This lid closes a valve actuator's gear room and takes its end-stop force. Datum: output axis; x, y in mm.

- Wall below: inner edge x -131.7 to 32.4, y ±54.2, rear corners cut 8 x 16, nose radius 41.8.
- M4 posts: (24.5, ±38), (-123, ±14).
- Pins to steady: 3 mm (-77.3, 18), (-102.5, 2.9); 4 mm (-89.5, -18.7); 6 mm (-57.6, -10.2). Dowel: 4 mm (-57.6, 40).
- Motor: 8 mm boss (-67.9, 8.3), M3 screws 11 mm from it at 44 and 224°.
- Sliding rod: 6 mm (-92.9, 20.2).
- Bush housing: 35 mm barrel, M3 screws at 22.5 mm radius, 60, 180 and 300°.
- Cover posts: 7.6 mm (-67, ±47.5), (-119, ±47). Motor base: M2.5 screws (-55, ±24), (-117, ±24).
- Two end stops, 1,180 N each, M4 screws at 34 mm radius. Their keys (radius 31.65 to 36.35 mm, 1.3 mm outer teeth every 3°) reach 12° each way. Settings: 231 to 267°, and 369 or 372°.
- 10,000 yearly.

The stop force decides the material. Four key teeth share 1,180 N, each bearing on about 1.15 × 2 mm, which is 128 MPa. S355 steel, 2.5 mm thick, takes this; it is stamped and zinc plated.

The two slots are 5 mm wide with teeth on the outer edge, so a stop can move in 3° steps and cannot creep. These teeth are finer than the sheet is thick, so they want a fine-blanking tool.

Only two fits locate the plate: 6.03 mm on the large pin, and a slot 4.03 mm wide on the dowel. The other pins have 0.1 mm of play, so that small errors between holes do not jam the plate. The motor's boss fits in 8.03 mm, since its pinion must mesh. Small holes are drilled, and those for M2.5 and M3 screws are tapped, apart from the motor's. A row of marks 0.3 mm deep lies about 43 mm from the output axis.

CAD program (FreeCAD, mm):

```python
"""Gear plate."""

import math
import FreeCAD as App
import Part
from FreeCAD import Vector

FRONT_X = 37.7
REAR_X = -142
REAR_Y = 59.5
REAR_CORNERS = ((-126.5, REAR_Y), (-140, 35), (REAR_X, 27))
PLATE_T = 2.5
NOSE_R = 43.5
TICK_R, TICK_W, TICK_DEPTH, TICKS = (42, 43.5), 1, 0.3, range(90, 130, 3)
HOUSING_D = 35
STOP_R = 34
SLOT_W, SLOT_PITCH, SLOT_TOOTH, SLOTS = 5, 3, 1.3, ((219, 279), (357, 384))
ROD_D = 6
MOTOR_PCD = 22
MODULES = (0.5, 0.5, 0.6, 0.8, 1, 1.5)
WHEELS = (42, 51, 54, 51, 54, 66)
PINION = 12
BEARINGS = (-46, -8, 61, 121, 195, 190)  # direction from each wheel to its pinion
AXLES = {1: (3, 26, 35.6), 2: (3, 26, 33), 3: (3, 26, 32), 4: (4, 30, 32), 5: (6, 35, 27)}  # pin, its length, top of its boss


def polar(r, angle, origin=(0, 0)):
    return origin[0] + r * math.cos(math.radians(angle)), origin[1] + r * math.sin(math.radians(angle))


def both(*points):
    """The points, then their mirror images about x, in order round an outline."""
    return [*points, *[(x, -y) for x, y in reversed(points)]]


AT = {6: (0, 0)}  # axis of each gear: 0 is the motor, 6 the sector
for n in range(5, -1, -1):
    AT[n] = polar(MODULES[n] * (WHEELS[n] + PINION) / 2, BEARINGS[n], AT[n + 1])
HOUSING_SCREWS = [polar(22.5, 60 + 120 * k) for k in range(3)]
MOTOR_SCREWS = [polar(MOTOR_PCD / 2, BEARINGS[0] + side, AT[0]) for side in (-90, 90)]
PLATE_SCREWS, DOWEL, CASE_SCREWS = both((24.5, 38), (-123, 14)), (AT[5][0], 40), both((-67, 47.5), (-119, 47))
UNIT_SCREWS = both((-55, 24), (-117, 24))


def outline(points, middle):
    """A face with straight sides through the points, closed by an arc through middle."""
    points = [Vector(*p) for p in points]
    arc = Part.Arc(points[-1], Vector(*middle), points[0]).toShape()
    return Part.Face(Part.Wire([*Part.makePolygon(points).Edges, arc]))


def base_plan(inset):
    """The plan with sharp corners, drawn in by inset."""
    (x1, y1), (x2, y2) = REAR_CORNERS[0], (REAR_X + 5, 40)
    slope = math.atan2(y1 - y2, x1 - x2)
    front = FRONT_X - inset
    nose = NOSE_R + 3.6 - inset  # room for the trough of an end stop
    side = [
        (front, math.sqrt(nose**2 - front**2)),
        (front, REAR_Y - inset),
        (x1 + inset * math.tan(slope / 2), y1 - inset),
        (x2 + inset, y2 - inset * math.tan((math.pi / 2 - slope) / 2)),
    ]
    return outline(both(*side), (nose, 0))


def toothed_slot(a0, a1):
    """Outline of a slot for an end stop; its teeth are on the outer edge."""
    inner, outer, count = STOP_R - SLOT_W / 2, STOP_R + SLOT_W / 2, round((a1 - a0) / SLOT_PITCH)
    edge = [polar(outer + SLOT_TOOTH * (k % 2), a0 + k * SLOT_PITCH / 2) for k in range(2 * count + 1)]
    return outline([polar(inner, a0), *edge, polar(inner, a1)], polar(inner, (a0 + a1) / 2))


def round_slot(length, width, height, at, angle, z=0):
    """A solid with round ends, length between their centres."""
    c, r = length / 2, width / 2
    wire = Part.Wire([
        Part.LineSegment(Vector(-c, -r), Vector(c, -r)).toShape(),
        Part.Arc(Vector(c, -r), Vector(c + r, 0), Vector(c, r)).toShape(),
        Part.LineSegment(Vector(c, r), Vector(-c, r)).toShape(),
        Part.Arc(Vector(-c, r), Vector(-c - r, 0), Vector(-c, -r)).toShape(),
    ])
    solid = Part.Face(wire).extrude(Vector(0, 0, height))
    place = App.Placement(Vector(*at, z), App.Rotation(Vector(0, 0, 1), angle))
    return solid.transformed(place.toMatrix())


PLATE_FITS = [(8.03, AT[0]), (AXLES[5][0] + 0.03, AT[5])]
AXLE_HOLES = [(AXLES[n][0] + 0.1, AT[n]) for n in (1, 3, 4)]
PLATE_BORE, DOWEL_SLOT = HOUSING_D + 0.03, (5.5, 4.03)
PLATE_HOLES = [(ROD_D + 0.4, AT[2]), *[(3.4, at) for at in MOTOR_SCREWS], *[(4.5, at) for at in PLATE_SCREWS], *[(8, at) for at in CASE_SCREWS]]
PLATE_THREADS = [(2.5, at) for at in UNIT_SCREWS] + [(3, at) for at in HOUSING_SCREWS]

plate = base_plan(3.6).extrude(Vector(0, 0, PLATE_T))
plate = plate.makeFillet(3, [e for e in plate.Edges if e.BoundBox.ZLength > PLATE_T / 2])

cuts = [toothed_slot(*slot).extrude(Vector(0, 0, PLATE_T)) for slot in SLOTS]
for d, at in [(PLATE_BORE, AT[6]), *PLATE_FITS, *AXLE_HOLES, *PLATE_HOLES, *PLATE_THREADS]:
    cuts.append(Part.makeCylinder(d / 2, PLATE_T, Vector(*at)))
cuts.append(round_slot(DOWEL_SLOT[0] - DOWEL_SLOT[1], DOWEL_SLOT[1], PLATE_T, DOWEL, 90))
for a in TICKS:
    cuts.append(round_slot(TICK_R[1] - TICK_R[0], TICK_W, TICK_DEPTH, polar(sum(TICK_R) / 2, a), a, PLATE_T - TICK_DEPTH))

result = plate.cut(cuts)
Part.show(result)
```
